This cap closes the front of a stepper motor, carries its front bearing and bolts it to the machine. Measure from the stator's end face, z = 0, on the motor's axis.

- Machine: mounting face at z = 10, 56.4 mm square; pilot 38.1 ±0.05, 1.6 high; four 5 mm holes on a 47.14 square, with 9 mm circles free behind them for nuts.
- Stator: bore 35. The rotor runs in it with 0.07 radial gap, its end at z = −1.95.
- Bearing: 22 outside, 7 wide, front face at z = 10, loaded with 117 N across and 30 N forwards. The 6.35 shaft passes through.
- Four M3 screws at (25.2, 15.8) and its quarter-turn repeats; heads 5.6 × 2.4, seated at z = 7.2.
- Coil ends: up to z = 5.2, between 18.6 from the axis and an octagon 51.3 across flats.

Dusty air, up to 100 °C. We need 100,000 a year.

The air gap decides how this cap is made. At 0.07 mm the bearing must be true to the stator's bore, so the 34.98 mm spigot, the 22.01 mm seat and the rim are turned in one chucking. The spigot enters the bore by 1.2 mm and stays 0.75 mm off the rotor.

The blank is die-cast A380 with 1 to 3° of draft, which suits 100,000 a year. The flange is 4.8 mm thick, and behind it the corners are hollowed for the nuts. An octagonal room 7.5 mm deep clears the coils and leaves a 2.5 mm front wall.

The screw pockets are 2.8 mm deep, so the heads lie 0.4 mm below the mounting face. They would just break into the coil room, so a pad behind each gives it a 1.5 mm wall. Six arc-shaped pockets keep the hub's walls even for casting. The front bearing stops on a floor with an 11.4 mm hole for the shaft.

CAD program (FreeCAD, mm):

```python
"""Front cap."""

import math

import FreeCAD as App
import Part
from FreeCAD import Vector

FRAME = 56.4
FRONT_L = 10
LOBE_W, LOBE_R, HOLLOW_R = 38, 2, 4.5  # the corners are hollowed for the mounting bolts
BORE = 35
FLANGE_T, FLANGE_R, FLANGE_CHAMFER = 4.8, 3, 0.4
MOUNT_PITCH, MOUNT_D = 47.14, 5
PILOT_D, PILOT_H = 38.1, 1.6
SHAFT_HOLE_D = 11.4  # the rear cap has the same hole
SCREW_X, SCREW_Y = 25.2, 15.8
SCREW_HOLE_D = 3.4
POCKET_W, POCKET_DEPTH, POCKET_R = 7.8, 2.8, 0.5
DRAFT, CORE_DRAFT, CAST_R = 1, 3, 0.8
STOCK, EDGE = 0.4, 0.3  # left on the castings for turning; chamfer of turned edges
FRONT_ROOM = 7.5
PAD_WALL = 1.5  # round and under each screw pocket
ROOM_AF, ROOM_DIAGONAL_AF = 52.8, 52.4
SPIGOT_D, SPIGOT_H = BORE - 0.02, 1.2  # g7 in the stator's bore
RECESS_D, RECESS = 16, 0.3  # keeps the hub clear of the inner ring and of the pole teeth
HUB_CORES, HUB_CORE_W, HUB_CORE_ARC, HUB_CORE_DEPTH = 6, 3, 38, 8
BEARING_D = 22
SEAT_D = BEARING_D + 0.01
SHOE_BACK, YOKE_IN = 19.3, 25  # from the axis to the two ends of a pole's neck
COIL_R = (YOKE_IN + SHOE_BACK) / 2

ORIGIN, Z_AXIS = Vector(0, 0, 0), Vector(0, 0, 1)


def screw_places(hand=1):
    """The pinwheel of tie screws, seen from the front (1) or from behind (-1)."""
    x, y = SCREW_X, hand * SCREW_Y
    return [(x, y), (-y, x), (-x, -y), (y, -x)]


def rounded(corners):
    """A closed wire round these corners, each a point and its radius."""
    bends = []
    for i, (p, r) in enumerate(corners):
        u = (corners[i - 1][0] - p).normalize()
        v = (corners[(i + 1) % len(corners)][0] - p).normalize()
        half = u.getAngle(v) / 2
        reach = r / math.tan(half)
        middle = p + (u + v).normalize() * (r / math.sin(half) - r)
        bends.append((p + u * reach, middle, p + v * reach, r))
    edges = []
    for i, (start, middle, end, r) in enumerate(bends):
        edges.append(Part.LineSegment(bends[i - 1][2], start).toShape())
        if r > 0:
            edges.append(Part.Arc(start, middle, end).toShape())
    return Part.Wire(edges)


def four_sided(quarter):
    """A rounded wire from the corners (x, y, radius) of its first quarter."""
    corners = []
    for c, s in ((1, 0), (0, 1), (-1, 0), (0, -1)):
        corners += [(Vector(c * x - s * y, s * x + c * y, 0), r) for x, y, r in quarter]
    return rounded(corners)


def outline(inset):
    """The section that the stack and both caps share."""
    side, lobe = FRAME / 2 - inset, LOBE_W / 2 - inset
    return four_sided([(side, lobe, LOBE_R - inset), (lobe, lobe, HOLLOW_R + inset), (lobe, side, LOBE_R - inset)])


def flange_section(inset):
    side = FRAME / 2 - inset
    return four_sided([(side, side, FLANGE_R - inset)])


def room_section(inset):
    side = ROOM_AF / 2 - inset
    short = (ROOM_DIAGONAL_AF / 2 - inset) * math.sqrt(2) - side
    r = 2 * CAST_R - inset
    return four_sided([(side, short, r), (short, side, r)])


def pocket_section(inset):
    x0, x1, y = SCREW_X, SCREW_X + POCKET_W, SCREW_Y
    r = POCKET_W / 2 - inset
    return Part.Wire([
        Part.Arc(Vector(x0, y + r, 0), Vector(x0 - r, y, 0), Vector(x0, y - r, 0)).toShape(),
        Part.LineSegment(Vector(x0, y - r, 0), Vector(x1, y - r, 0)).toShape(),
        Part.Arc(Vector(x1, y - r, 0), Vector(x1 + r, y, 0), Vector(x1, y + r, 0)).toShape(),
        Part.LineSegment(Vector(x1, y + r, 0), Vector(x0, y + r, 0)).toShape(),
    ])


def hub_core_section(inset):
    def polar(r, angle):
        return Vector(r * math.cos(angle), r * math.sin(angle), 0)

    r, w = (BORE + BEARING_D) / 4, HUB_CORE_W / 2 - inset
    a = math.radians(HUB_CORE_ARC / 2)
    return Part.Wire([
        Part.Arc(polar(r + w, -a), polar(r + w, 0), polar(r + w, a)).toShape(),
        Part.Arc(polar(r + w, a), polar(r, a) + polar(w, a + math.pi / 2), polar(r - w, a)).toShape(),
        Part.Arc(polar(r - w, a), polar(r - w, 0), polar(r - w, -a)).toShape(),
        Part.Arc(polar(r - w, -a), polar(r, -a) + polar(w, -a - math.pi / 2), polar(r + w, -a)).toShape(),
    ])


def drafted(section, z0, z1, angle):
    """A prism that has this section at z0 and narrows toward z1."""
    inset = abs(z1 - z0) * math.tan(math.radians(angle))
    return Part.makeLoft([section(0).translated(Vector(0, 0, z0)),
                          section(inset).translated(Vector(0, 0, z1))], True, True)


def drafted_round(r, z0, height, angle):
    """A cone that has this radius at z0 and narrows upward; a negative angle widens it."""
    return Part.makeCone(r, r - height * math.tan(math.radians(angle)), height, Vector(0, 0, z0))


def edges_at(shape, z):
    return [e for e in shape.Edges if abs(e.CenterOfMass.z - z) < 0.001]


def revolved(wire):
    return Part.Face(wire).revolve(ORIGIN, Z_AXIS, 360)


def turned(points):
    """The solid of revolution of a polygon of (radius, z) points."""
    points = [Vector(x, 0, z) for x, z in points]
    return revolved(Part.makePolygon(points + points[:1]))


def cap_room(depth):
    """The octagonal room for the coil ends, round a cap's hub."""
    room = drafted(room_section, -STOCK, depth, CORE_DRAFT).cut(cap_hub(depth))
    return room.makeFillet(CAST_R, edges_at(room, depth))


def cap_hub(depth):
    return drafted_round(BORE / 2 + STOCK, -SPIGOT_H - STOCK, SPIGOT_H + STOCK + depth, -CORE_DRAFT)


def hub_cores(seat_depth):
    """What is cored out of a hub: bearing seat, shaft hole and the pockets that keep its walls even."""
    hub_end = -SPIGOT_H - STOCK
    seat = drafted_round(BEARING_D / 2 - EDGE, hub_end, SPIGOT_H + seat_depth, 2 * DRAFT)
    seat = seat.makeFillet(CAST_R, edges_at(seat, seat_depth - STOCK))
    shaft_hole = drafted_round(SHAFT_HOLE_D / 2 - STOCK, seat_depth - STOCK, 2 * PILOT_H, CORE_DRAFT)
    core = drafted(hub_core_section, hub_end, hub_end + HUB_CORE_DEPTH, CORE_DRAFT)
    core = core.makeFillet(CAST_R, edges_at(core, hub_end + HUB_CORE_DEPTH))
    cores = [core.rotated(ORIGIN, Z_AXIS, i * 360 / HUB_CORES) for i in range(HUB_CORES)]
    return seat.multiFuse([shaft_hole] + cores)


def screw_pockets():
    """Four pockets for the screw heads, open to the flange's edges."""
    floor = FRONT_L - POCKET_DEPTH
    pocket = drafted(pocket_section, FRONT_L + STOCK, floor, CORE_DRAFT)
    pocket = pocket.makeFillet(POCKET_R, edges_at(pocket, floor))
    return Part.makeCompound([pocket.rotated(ORIGIN, Z_AXIS, i * 90) for i in range(4)])


def pocket_pad():
    """Stands in the coil room behind a screw pocket, and gives it a full wall."""
    r, top = POCKET_W / 2 + PAD_WALL, FRONT_L - POCKET_DEPTH - PAD_WALL
    foot = r + (FRONT_ROOM - top) * math.tan(math.radians(CORE_DRAFT))
    return revolved(rounded([
        (Vector(0, 0, top), 0),
        (Vector(r, 0, top), CAST_R),
        (Vector(foot, 0, FRONT_ROOM), CAST_R),
        (Vector(foot + PAD_WALL, 0, FRONT_ROOM), 0),
        (Vector(0, 0, FRONT_L), 0),
    ]))


def front_casting():
    """z = 0 is the rim on the stack; the flange is up."""
    face = FRONT_L + STOCK
    room = cap_room(FRONT_ROOM)
    pad = pocket_pad()
    for x, y in screw_places():
        room = room.cut(pad.translated(Vector(x, y, 0)))
    room = room.removeSplitter()

    p = drafted(flange_section, face, FRONT_L - FLANGE_T, DRAFT)
    p = p.fuse(drafted(outline, face, -STOCK, DRAFT)).removeSplitter()
    p = p.makeChamfer(STOCK + FLANGE_CHAMFER, edges_at(p, face))
    pilot = drafted_round(PILOT_D / 2 + STOCK, face, PILOT_H - STOCK, CORE_DRAFT)
    p = p.fuse(pilot).fuse(cap_hub(FRONT_ROOM)).removeSplitter()
    return p.cut(room).cut(hub_cores(FRONT_L)).cut(screw_pockets()).removeSplitter()


def cap_turning(seat_depth):
    """What one chucking takes off a cap: rim, spigot, bearing seat and shaft hole."""
    spigot, seat, recess, hole = SPIGOT_D / 2, SEAT_D / 2, RECESS_D / 2, SHAFT_HOLE_D / 2
    return turned([(0, -2 * SPIGOT_H), (FRAME, -2 * SPIGOT_H), (FRAME, 0), (COIL_R, 0), (COIL_R, RECESS),
                   (spigot, RECESS), (spigot, -SPIGOT_H + EDGE), (spigot - EDGE, -SPIGOT_H),
                   (seat + EDGE, -SPIGOT_H), (seat, -SPIGOT_H + EDGE), (seat, seat_depth), (recess, seat_depth),
                   (recess, seat_depth + RECESS), (hole, seat_depth + RECESS), (hole, 2 * seat_depth),
                   (0, 2 * seat_depth)])


top = FRONT_L + PILOT_H
p = front_casting().cut(cap_turning(FRONT_L))
# mounting face and pilot
p = p.cut(turned([(PILOT_D / 2, FRONT_L), (FRAME, FRONT_L), (FRAME, top + EDGE),
                  (PILOT_D / 2 - 2 * EDGE, top + EDGE), (PILOT_D / 2, top - EDGE)]))
for x in (-MOUNT_PITCH / 2, MOUNT_PITCH / 2):
    for y in (-MOUNT_PITCH / 2, MOUNT_PITCH / 2):
        p = p.cut(Part.makeCylinder(MOUNT_D / 2, 2 * top, Vector(x, y, -top / 2)))
for x, y in screw_places():
    p = p.cut(Part.makeCylinder(SCREW_HOLE_D / 2, 2 * top, Vector(x, y, -top / 2)))

result = p.removeSplitter()
Part.show(result)
```
